- Ties together the two side rails of a small trolley's welded steel frame, which carries 100 kg.
- Datum: the frame's centre line. The rails are 25 mm square tubes with their middles at x ±195, so their inner faces are 365 mm apart.
- A flat deck lies on rails and cross members alike.
- One member sits on the line of the drive axle. There each wheel, 79 mm outboard of its rail's middle, carries up to 560 N and tries to roll the rail with 44 N m.
- The middle one has 40 mm fore and aft, between a battery and cable plugs.
- The frame is coated after welding, and used in rain and on wet grass.
- Quantity: 600 a year, three per frame.

The member on the axle's line sets the size, and the other two follow it so that the saw has one length to cut. Its job is to bend rather than let the rail roll. A 25 × 1.5 mm square tube has a section modulus of about 870 mm³ at its vent hole, so 44 N m gives 51 MPa. In S355 that leaves plenty for kerb shocks.

With the same 25 mm height as the rails, its top is flush with theirs and the deck lies flat. It also fits the 40 mm space in the middle. Square ends, sawn at 365 mm, butt against the rails' inner faces and need no notching.

Welding closes both ends, and the trapped air would blow through the last of the weld. A 4 mm hole in the middle of the underside vents it, and later lets water out.

CAD program (build123d, mm):

```python
"""Cross member."""

from build123d import *

TUBE, TUBE_WALL = 25, 1.5
FRAME_TUBE = (TUBE, TUBE_WALL, 3)
RAIL_X = 195
CROSS_LENGTH = 2 * RAIL_X - TUBE
VENT_D = 4


def discs(d, points=((0, 0),), z=0):
    with BuildSketch(Plane.XY.offset(z)) as sketch:
        with Locations(*points):
            Circle(d / 2)
    return sketch.sketch


def tube_section(plane, size=FRAME_TUBE):
    side, wall, r = size
    with BuildSketch(plane) as sketch:
        RectangleRounded(side, side, r)
        RectangleRounded(side - 2 * wall, side - 2 * wall, r - wall, mode=Mode.SUBTRACT)
    return sketch.sketch


with BuildPart() as part:
    extrude(tube_section(Plane.YZ), CROSS_LENGTH / 2, both=True)
    extrude(discs(VENT_D), -TUBE, mode=Mode.SUBTRACT)

result = part.part
```
